Eight valves of a microplate dispenser hang in this head, lowered over plates amid water and ethanol splashes; 300 a year. From the middle of the valve row on the underside (y forward, z up), 4 mm valve bodies stand along y at 9 mm pitch to z 15, then narrow to 1.9 mm stems with 2×1 mm O-rings; their coils' 1.6 mm board, cabled to the rear, spans x −5 to 45, y −42 to 37 from z 3, over a closing plate with M3 screws at x 11, y ±22.5. The lift bracket's top, at z 12 and behind y −95, has M4 threads at x 75, y −110.5 and −100.5 and 3 mm dowels at (69, −113) and (81, −98); a manifold's 3.94 mm spigot points to +x from (77, 0, 15), a 3.14 mm lamp lens sits in front at x 33, z 6, and landing presses the row up with 40 N.

One rigid piece has to line up the valves and carry the landing force back to the bracket. I mill it from aluminium 6061-T6.

A pocket 15 mm deep with a 2.5 to 3 mm rim takes valves and board. Recesses 0.8 mm deep in its roof squeeze each O-ring's 1 mm cord by a fifth, which seals the stems. Two 7 mm bosses end at z 4.6, level with the board's top, and so stop it; they hold the M3 threads. A groove 12 mm wide leads the cable out.

The tail is 6 mm thick and 31 mm wide. At the front screw's hole it bends with 40 × 100.5 / 159 = 25 MPa and the twist adds less, far below the alloy's yield. Its 3.02 mm holes slip over the dowels.

The manifold's spigot enters a 3.98 mm bore, slotted open above, where an M3 set screw holds it. A wing at the front has a 4 mm slot.

The inner corner at (48, −9) has a 4 mm radius from z 6 to the top. One square cut below the front wing and the manifold's seat would leave it sharp up to z 12, which no end mill can cut, so each is cleared on its own.

The part in CadQuery (millimetres):

```python
"""Head."""

import cadquery as cq

PITCH = {2: 0.4, 3: 0.5, 4: 0.7, 5: 0.8, 6.35: 0.907}
CORE = {2: 1.6, 3: 2.5, 4: 3.3, 5: 4.2, 6.35: 5.5}
CLEAR = {2: 2.4, 3: 3.4, 4: 4.5, 5: 5.5}
DOWEL_SEAT, PIN_FIT = 3.98, 3.02  # bore for the manifold's spigot, and a slip fit for pins of 3
PCB = 1.6
BLOCK_H = 13
FLAG_T = 1
STACK = BLOCK_H + FLAG_T
SLIDE_X = 92
SLIDE_Y = 140
SLIDE_BACK = 25
HEAD_SCREWS = (5.5, 15.5)
HEAD_PINS = [(-6, 3), (6, 18)]
HEAD = (17, 245, 158)
HEAD_H, HEAD_POCKET, HEAD_BOARD_Z, HEAD_TAIL_Z = 18, 15, 3, 12
VALVES = [(0, 9 * i - 31.5) for i in range(8)]  # pitch 9
RETAINER_SCREWS, LAMP_AT, MANIFOLD_AT, CABLE_X = [(11, -22.5), (11, 22.5)], (33, 6), (77, 0, 15), 38
MANIFOLD_SCREW = (MANIFOLD_AT[0] + 5, MANIFOLD_AT[1] + 8, MANIFOLD_AT[2])
STEM_RING = (2, 1)
RING_SET = 0.8
VALVE_D = 4


def block(x0, x1, y0, y1, z0, z1):
    return cq.Workplane("XY", origin=(x0, y0, z0)).box(x1 - x0, y1 - y0, z1 - z0, centered=False)


def rods(points, z, d, length):
    """Upright cylinders from z, downward if the length is negative."""
    return cq.Workplane("XY", origin=(0, 0, z)).pushPoints(points).circle(d / 2).extrude(length)


def tapped(points, z, d, depth):
    """Blind threads, drilled two pitches deeper."""
    return rods(points, z, d, depth).union(rods(points, z, CORE[d], depth + 2 * PITCH[d]))


TAIL_X, TAIL_Y = SLIDE_X - HEAD[0], SLIDE_Y - SLIDE_BACK + STACK - HEAD[1]
TAIL_SCREWS = [(TAIL_X, TAIL_Y + v) for v in HEAD_SCREWS]
TAIL_PINS = [(TAIL_X + u, TAIL_Y + v) for u, v in HEAD_PINS]

# every corner is rounded but the one at (30, -88)
body = (
    cq.Workplane("XY")
    .polyline([(-8, 40), (67, 40), (67, 23), (48, 23), (48, -9), (77, -9), (77, 8), (93, 8), (93, -116), (62, -116),
               (62, -88), (30, -88), (30, -46), (-8, -46)])
    .close()
    .extrude(HEAD_H)
    .edges("|Z")
    .filter(lambda e: e.Center().y > -50 or (e.Center().x > 50 and e.Center().y > -100))
    .fillet(4)
    .edges("|Z").edges("<Y")
    .fillet(2)
)
underside = (
    cq.Workplane("XY")
    .polyline([(48, 50), (48, -46), (0, -46), (0, -120), (100, -120), (100, 50)])
    .close()
    .extrude(6)
    .edges(cq.selectors.NearestToPointSelector((48, -46, 3)))
    .fillet(4)
)
body = (
    body
    # below the front wing and the manifold's seat, apart: the corner at (48, -9) keeps its radius
    .cut(block(48, 70, 10, 50, 0, HEAD_TAIL_Z))
    .cut(block(70, 100, -9, 10, 0, HEAD_TAIL_Z))
    .cut(block(0, 100, -120, -88, 0, HEAD_TAIL_Z))
    .cut(underside)
)

# room for the valves and their board, and the cable's way out
body = (
    body
    .cut(block(-5.5, 45.5, -43, 37.5, 0, HEAD_POCKET).edges("|Z").fillet(3.5))
    .cut(block(CABLE_X - 6, CABLE_X + 6, -95, -38, 0, HEAD_TAIL_Z))
    .union(rods(RETAINER_SCREWS, HEAD_POCKET, 7, -(HEAD_POCKET - HEAD_BOARD_Z - PCB)))
    .cut(tapped(RETAINER_SCREWS, HEAD_BOARD_Z + PCB, 3, 9))
    .cut(rods(VALVES, HEAD_H, 2, HEAD_POCKET - HEAD_H))
    .cut(rods(VALVES, HEAD_POCKET, VALVE_D + 0.5, RING_SET * STEM_RING[1]))
    .cut(rods(TAIL_SCREWS, HEAD_H, CLEAR[4], -HEAD_H))
    .cut(rods(TAIL_PINS, HEAD_H, PIN_FIT, -HEAD_H))
    .cut(cq.Workplane("XZ", origin=(0, 40, 0)).moveTo(*LAMP_AT).circle(3.2 / 2).extrude(3))
)

# slots, open above: the rear one leads into the manifold's bore
body = (
    body
    .cut(block(58, 62, 20, 42, HEAD_H - 3.5, HEAD_H))
    .cut(block(75, 95, -1.6, 1.6, MANIFOLD_AT[2], HEAD_H))
    .cut(cq.Workplane("YZ", origin=MANIFOLD_AT).circle(DOWEL_SEAT / 2).extrude(16))
    .cut(cq.Workplane("XZ", origin=MANIFOLD_SCREW).circle(3 / 2).extrude(MANIFOLD_SCREW[1]))
)

result = body
```
